A hook holds the contact levers of a switch open while a crank charges the closing spring. Near the end of its stroke the crank must push the hook away, through this part.

Datum: the crank's axis; angles count from horizontal-front over the top; mm.

- The part turns on a hardened pin, 10 diameter, at radius 44. The pin travels from 75° to 136°.
- Hook: 6 thick. Its flat front face stands 36.8 behind the axis, and it lets go when pushed back 1.2.
- Release must come after 57° of crank travel, where the crank's own latch can catch, and surely before 61°.
- Push: about 0.5 kN (2.8 kN hook load x friction 0.09 x lever 78/38).
- Along the pin 10.4 is free between a pawl and a spring; the hook lies from 2.2 to 8.2 from the pawl.
- Another roller can pass beneath, reaching radius 34.5.
- Life 1,000 operations, greased. Make 1,200 a year.

The outside diameter sets the moment of release. At 58° of travel the pin is 30.0 mm behind the axis, and a radius of 8 mm then reaches 38.0 mm, which is the hook's face plus its 1.2 mm. So the roller is 16 mm across. That leaves 1° after the latch's point and 3° before the end of the stroke. Above about 17 mm the hook would go too early. The roller passing beneath clears it by 1.5 mm.

The bore is 10.1 mm and runs plain on the greased pin. At 500 N / (10 x 9 mm) = 5.6 MPa, for 1,000 operations, needles aren't needed.

A length of 9 mm covers the hook's 6 mm with some to spare on both sides, and stays clear of the spring.

It is turned from 16MnCr5, case-hardened, ground and blackened. The hard skin resists the hook's narrow line of contact, while the core of the 3 mm wall stays tough. The outer edges have 0.5 mm chamfers.

The model, in OpenSCAD:

```openscad
// Trigger roller, about its own axis, not the crank's; z = 0 is the end beside the pawl.

$fn = 96;

trigger_roller = [10.1, 16, 9];  // inside diameter, outside diameter, length

module roller(inside, outside, length) {
    r = inside / 2;
    rim = outside / 2;
    edge = 0.5;

    rotate_extrude()
        polygon([
            [r, 0],
            [rim - edge, 0],
            [rim, edge],
            [rim, length - edge],
            [rim - edge, length],
            [r, length]
        ]);
}

roller(trigger_roller[0], trigger_roller[1], trigger_roller[2]);
```
